Under a spraying drone, two parallel bars carry the pump's tray and, at both ends, the spraying boom. Design the bar; we need 400 a year.

From its middle:
- It is bolted to cross tubes at ±167.7 mm, each with one upright M3 bolt through the bar.
- Boom clamps, 28 mm long, grip it at ±194 mm. Their seats are for a 12 mm round.
- Clips for the tray slide on from the ends and grip it at -72 and +68 mm, also on a 12 mm round.

The worst load is a 10 N push up or down on the boom's tip, 1,113 mm from the bar's middle. The two bars share it. Spray liquid drips on them all day.

Clamps, clips and bolts all work on a plain 12 mm round, so the bar is a tube sawn to length and drilled in a jig, in anodised aluminium 6061-T6. The only real choice is its wall.

The moment peaks at the cross tube: 10 N x 945 mm / 2 = 4.7 N m a bar. The upright bolt hole there removes metal from top and bottom, just where bending is greatest. With a 2 mm wall about 80 mm³ of section modulus remains, so the stress is 59 MPa. The hole's edge sees up to three times that, about 180, still under the yield of about 240. A 1 mm wall would give 88 MPa and some 265 at the edge.

The holes are 3.4 mm for M3. The bar is 480 mm long and ends 32 mm beyond the boom clamps. Those ends lie open to the hand, and edges left as sawn are sharp and can cut, so both ends have a 0.3 mm chamfer, inside and out.

The model, in CadQuery:

```python
"""Rail."""

from math import radians, tan
import cadquery as cq

M3_CLEAR = 3.4
SKID_Y, SKID_Z, LEG_SPLAY = 176, 11, 8
ROD_D, ROD_WALL = 12, 2
CROSS_Z = 70
RAIL_LONG = 480
EDGE_BREAK = 0.3  # on the rail's ends
CROSS_Y = SKID_Y - (CROSS_Z - SKID_Z) * tan(radians(LEG_SPLAY))

holes = (
    cq.Workplane("XY")
    .pushPoints([(-CROSS_Y, 0), (CROSS_Y, 0)])
    .circle(M3_CLEAR / 2)
    .extrude(ROD_D, both=True)
)

result = (
    cq.Workplane("YZ", origin=(-RAIL_LONG / 2, 0, 0))
    .circle(ROD_D / 2)
    .circle(ROD_D / 2 - ROD_WALL)
    .extrude(RAIL_LONG)
    .faces("|X")
    .edges()
    .chamfer(EDGE_BREAK)  # the ends lie open to the hand
    .cut(holes)
)
```
